Five thin leads leave a small wrist-worn box, and a tug on any of them must not reach the connector inside. Design the grip that sits in the wall's opening.

The opening is 4.0 mm high and tapers from 15.6 mm wide at the bottom to 15.2 at the top. The wall is 2.2 mm thick. The opening lies at the joint of base and lid, so it is open from above until the lid is screwed down. The connector begins 3.5 mm inside the wall's inner face.

Each lead is a pair of wires, 0.8 mm thick over the insulation and 0.9 mm apart, and the pairs come at 2.8 mm pitch. The connector is already on the wires when they are laid in. Sweat and dust should stay out, and bare fingers will touch it. The box is built 20,000 times a year.

Because the connector is already fitted, the wires cannot be threaded through holes. The grip is split at their level into two equal jaws from one mould, the upper one turned over. The screwed-down lid supplies the clamping force.

Each jaw is 2.15 mm high, so the pair is 4.3 mm in an opening of 4.0 mm and is squeezed by 0.3 mm. TPE of 80 Shore A gives way enough to close round the wires.

Ten half-round grooves, one for each wire, form bores of 0.55 mm. The wires are 0.8 mm, so every one is gripped by itself, even if its neighbour is a little thin.

The middle is 15.4 mm wide and 2.5 mm long, for the 2.2 mm wall. A rim on each side, 1.2 mm thick and 17.8 mm wide, keeps the jaw from being drawn out or pushed in, and the inner one stays short of the connector.

The part in FreeCAD (millimetres):

```python
"""Lead clamp. One of the two jaws, with a rim on each side of the box's wall. Origin under the inner rim's front face."""

import FreeCAD as App
import Part
from FreeCAD import Vector

DIGITS = ("thumb", "index", "middle", "ring", "little")
WIRE_D = 0.8
LEAD_D = 1.7
CLAMP = (2.5, 15.4, 4.3)
CLAMP_RIM = 1.2
LEAD_PITCH = 2.8
CLAMP_BORE = 0.55  # each wire has a groove of its own, narrower than the wire


def wire_y(lead, side):
    """Where one of a lead's two wires lies in the clamp."""
    return (lead - len(DIGITS) // 2) * LEAD_PITCH + side * (LEAD_D - WIRE_D) / 2


length, width, height = CLAMP
clamp = Part.makeBox(length, width, height / 2, Vector(0, -width / 2, 0))
rims = [
    Part.makeBox(CLAMP_RIM, width + 2 * CLAMP_RIM, height / 2, Vector(x, -width / 2 - CLAMP_RIM, 0))
    for x in (-CLAMP_RIM, length)
]
clamp = clamp.multiFuse(rims).removeSplitter()
grooves = [
    Part.makeCylinder(
        CLAMP_BORE / 2,
        length + 4 * CLAMP_RIM,
        Vector(-2 * CLAMP_RIM, wire_y(lead, side), height / 2),
        Vector(1, 0, 0),
    )
    for lead in range(len(DIGITS))
    for side in (-1, 1)
]
clamp = clamp.cut(grooves).removeSplitter()

result = clamp
Part.show(result)
```
